- A vacuum pump's aluminium rotor is shrunk onto a stainless steel shaft. This part secures it there and turns with it at 50,000 rpm, clockwise seen from above.
- Datum: the floor inside the rotor's hub, pierced by an 11 mm bore. The shaft comes up through it with an M8 × 1 left-hand thread that ends 9 mm above the floor.
- Free space round the shaft is 22.9 mm across for the first 10 mm, then 30 mm. The hub's mouth is 40 mm above the floor, and tools reach in only from there.
- Worst lift, should the shrink fit let go while the pump is vented: 1 bar under a 76 mm hub, 0.1 × 4,540 = 454 N.
- High vacuum, up to 120 °C.
- It comes off at every bearing change.
- Yearly need: 1,000.

The nut has to hold 454 N, survive 50,000 rpm and be turned from the far end of a 40 mm deep hole.

I turn it from stainless steel 303, which cuts cleanly and goes into vacuum without plating. Dry, its thread could gall on the stainless shaft and seize, so it gets a trace of PFPE vacuum grease at every fitting. It is 9 mm high and ends flush with the shaft. The lift then shears the thread at only 454 / (π × 8 × 9 / 2) = 4 MPa. The left-hand thread suits the rotation: run-up torque and gas drag both tighten it.

The outside is 18 mm. That leaves a seat about 3 mm wide round the 11 mm bore, and more than 2 mm of air to the hub. Spin causes about ρ(ωr)² = 8,000 × 47² = 18 MPa; even tripled at a hole's edge, that is well below yield.

Two 2.5 mm holes on a 13.5 mm circle take a pin spanner from above, which needs no room beside the nut. They lie opposite each other, so the nut stays balanced.

The model, in build123d:

```python
"""Rotor nut."""

from build123d import *

BODY_D = 131
NUT_D = 18
NUT_H = 9
NUT_THREAD = 8
NUT_HOLES = 13.5
SPANNER_HOLE = 2.5
NUT = ([(NUT_D, 0, 0.3), (NUT_D, NUT_H, 0.3)], [(NUT_THREAD, 0), (NUT_THREAD, NUT_H)])


def contours(outline):
    """The outside and the inside of a turned outline as (radius, z) points, with the chamfers cut."""
    outside, inside = outline
    loop = outside + inside[::-1]
    corners = [Vector(d / 2, z) for d, z, *_ in loop]
    cut = []
    for i, (_, _, *size) in enumerate(loop):
        here, neighbours = corners[i], (corners[i - 1], corners[(i + 1) % len(loop)])
        ends = [here + (other - here).normalized() * size[0] for other in neighbours] if size else [here]
        cut.append([(end.X, end.Y) for end in ends])
    return sum(cut[:len(outside)], []), sum(cut[len(outside):], [])[::-1]


def section(outline, grooves=()):
    """Half the section of a turned piece, with the grooves in its outside."""
    outside, inside = contours(outline)
    with BuildSketch(Plane.XZ) as half:
        Polygon(*outside, *inside[::-1], align=None)
        for groove in grooves:
            with Locations((groove.root / 2, groove.z)):
                Rectangle(BODY_D, groove.width, align=(Align.MIN, Align.CENTER), mode=Mode.SUBTRACT)
    return half.sketch


with BuildPart() as nut:
    revolve(section(NUT))
    with PolarLocations(NUT_HOLES / 2, 2):
        Hole(SPANNER_HOLE / 2)

result = nut.part
```
